There is an opening in the face of a guitar's head through which a key adjusts the neck. It needs a lid that the owner can take off with a small screwdriver.

Measured from the back of the string nut along the centreline, the opening runs from 10 to 44 mm. It is 14 mm wide as far as 30 mm, and 8 mm wide beyond. The face is flat, with 1.4 mm pilot holes on the centreline at 3.5 and 50.5 mm. Tuner collars, 14.5 mm across, stand at 54 mm, 24 mm either side of the centreline.

Strings pass about 4.4 mm above the face, so lid and fasteners together must stay under 4 mm. The lid carries no load. It is in full view and should be black. Quantity: 120 a year.

Nothing loads this lid, so thin sheet will do. I laser-cut it from 1.5 mm black ABS, which needs no paint and no tool.

The outline follows the opening: about 28 mm wide over the key's room, then narrowing to a point at 54.5 mm. It overlaps the opening by roughly 4 mm or more at the sides and passes well clear of the tuner collars. The square end starts at the nut.

Two 2.2 mm holes, drilled at 3.5 and 50.5 mm, take 2 mm screws. I leave them plain, because a countersink would use up most of 1.5 mm of plastic. Pan heads 1.65 mm high bring the total to 3.15 mm, and the strings clear them by over a millimetre.

The model, in FreeCAD:

```python
"""Rod cover."""

import FreeCAD as App
import Part
from FreeCAD import Vector

COVER_W = 28
COVER_L = 54.5
COVER_T = 1.5
COVER_SCREWS = ((3.5, 0), (50.5, 0))
COVER_HOLE = 2.2

half = [
    Vector(0, COVER_W / 2 - 0.5, 0),
    Vector(12, COVER_W / 2 + 0.3, 0),
    Vector(24, COVER_W / 2, 0),
    Vector(41, 9.5, 0),
    Vector(COVER_L, 0, 0),
]
other_half = [Vector(p.x, -p.y, 0) for p in half]

outline = Part.Wire([
    Part.Arc(half[0], half[1], half[2]).toShape(),
    Part.Arc(half[2], half[3], half[4]).toShape(),
    Part.Arc(half[4], other_half[3], other_half[2]).toShape(),
    Part.Arc(other_half[2], other_half[1], other_half[0]).toShape(),
    Part.LineSegment(other_half[0], half[0]).toShape(),
])
cover = Part.Face(outline).extrude(Vector(0, 0, COVER_T))

for x, y in COVER_SCREWS:
    cover = cover.cut(Part.makeCylinder(COVER_HOLE / 2, COVER_T + 2, Vector(x, y, -1)))

result = cover
Part.show(result)
```
